Two drive belts inside a robot's forearm are fitted and checked through windows in its side. Please close both windows against fingers and dust, with something a fitter can take off in a minute.

Measure forward from the forearm's rear face, and up or down from its centreline. The windows run from 0 to 24 mm forward and from 28 to 92 mm above and below centre; they are open at the rear. Around them is a flat milled pad that ends at a step 37 mm forward and reaches at least 105 mm up and down. Behind the rear face stands a motor plate, whose edge rises 4.5 mm above the pad. The wall is cast aluminium and can be tapped 9 mm deep. There is no load beyond handling. The need is 60 a year.

A flat plate, laser cut from 3 mm 5052 sheet and powder coated, does the job with a foam strip stuck along its rear edge. One plate covers both windows, so there is a single part to remove.

It is 192 mm tall, which laps each window's outer end by 4 mm. It is 36 mm wide and sits with 0.5 mm to spare at the motor plate and at the step. The motor plate's edge stands higher than the sheet, and so keeps fingers out of the side where the windows are open. It doesn't keep out dust: with the bare sheet, the 0.5 mm to spare there would leave a slit into each window, 64 mm long. A strip of self-adhesive closed-cell foam, 3 mm wide and 1 mm thick, is therefore stuck along the sheet's rear edge after coating. It covers the 186 mm between the rounded corners, which takes it 1 mm past each window's outer end. The gap squeezes it to half, and still by a quarter if the sheet sits forward by the 0.25 mm of play in its screw holes. The fitter lays the sheet in against the step, where the gap is as wide as the strip is thick, and pushes it back before driving the screws.

Near the sheet's outer ends, wall wide enough for a screw lies only ahead of the windows. All three M4 screws therefore stand in one row 30.5 mm from the rear face, at the centre and 84 mm either way. The rear edge is held by nothing but the sheet's stiffness, which is enough for a cover that carries no load. The corners are rounded to 3 mm.

CAD program (CadQuery, mm):

```python
"""Belt hatch. x runs forward, with the forearm's rear face at x = -105; y runs down from the centreline, and z out from the pad."""

import cadquery as cq

CLEAR = {3: 3.4, 4: 4.5, 5: 5.5, 6: 6.6, 6.35: 7, 8: 9, 10: 11, 12: 13.5, 20: 22}
ARM_REAR = -105
HATCH_X = -68
HATCH_L = 192
HATCH_T = 3
HATCH_SCREW_X = -74.5
HATCH_SCREWS_Z = (-84, 0, 84)

hatch = (
    cq.Workplane("XY", origin=((ARM_REAR + HATCH_X) / 2, 0, 0))
    .box(HATCH_X - ARM_REAR - 1, HATCH_L, HATCH_T, centered=(True, True, False))  # 0.5 to spare at each side; a foam strip on the rear edge fills it there
    .edges("|Z")
    .fillet(3)
    .faces(">Z")
    .workplane(origin=(0, 0, HATCH_T))
    .pushPoints([(HATCH_SCREW_X, y) for y in HATCH_SCREWS_Z])
    .hole(CLEAR[4])
)

result = hatch
```
